A raised platform beside a machine must not sway when people lean on its railings, but at one end a conveyor runs out between two of its legs, so the space there has to stay open up to 850 mm above the floor. Two corner braces share a sideways push of 1 kN at the deck; each joins a leg of 50.8 mm square tube to the deck's skirt, which is 4.76 mm thick, lies flat against the leg's outer face and ends 1,120 mm above the floor. Workshop air and oily shoes are the surroundings, and 40 braces are needed a year.

Where the conveyor passes there is no room for a low tie, so the corner between leg and deck has to be made stiff. A flat plate does it, laser-cut from 4.76 mm S235 and painted with the platform. Being as thick as the skirt, it carries on downward in the same plane: its top edge butts on the skirt, and its side lies on the leg.

The plate is 210 mm long at the top and 250 mm high at the leg, so it ends 870 mm above the floor, over the space to be kept open. It laps 10 mm onto the leg, past the tube's rounded corner and onto flat metal for the weld. The free edge runs at 45 degrees and leaves a 40 mm end at the tip instead of a sharp point.

Half the push bends the corner with 500 N x 1.12 m = 560 N m. The narrowest section through it is 170 mm deep, which gives 560,000/(4.76 x 170²/6) = 24 N/mm².

CAD program (CadQuery, mm):

```python
"""Deck gusset."""

import cadquery as cq

PLATE = 4.76

result = (
    cq.Workplane("YZ")
    .polyline([(0, 0), (-210, 0), (-210, -40), (0, -250)])
    .close()
    .extrude(PLATE)
)
```
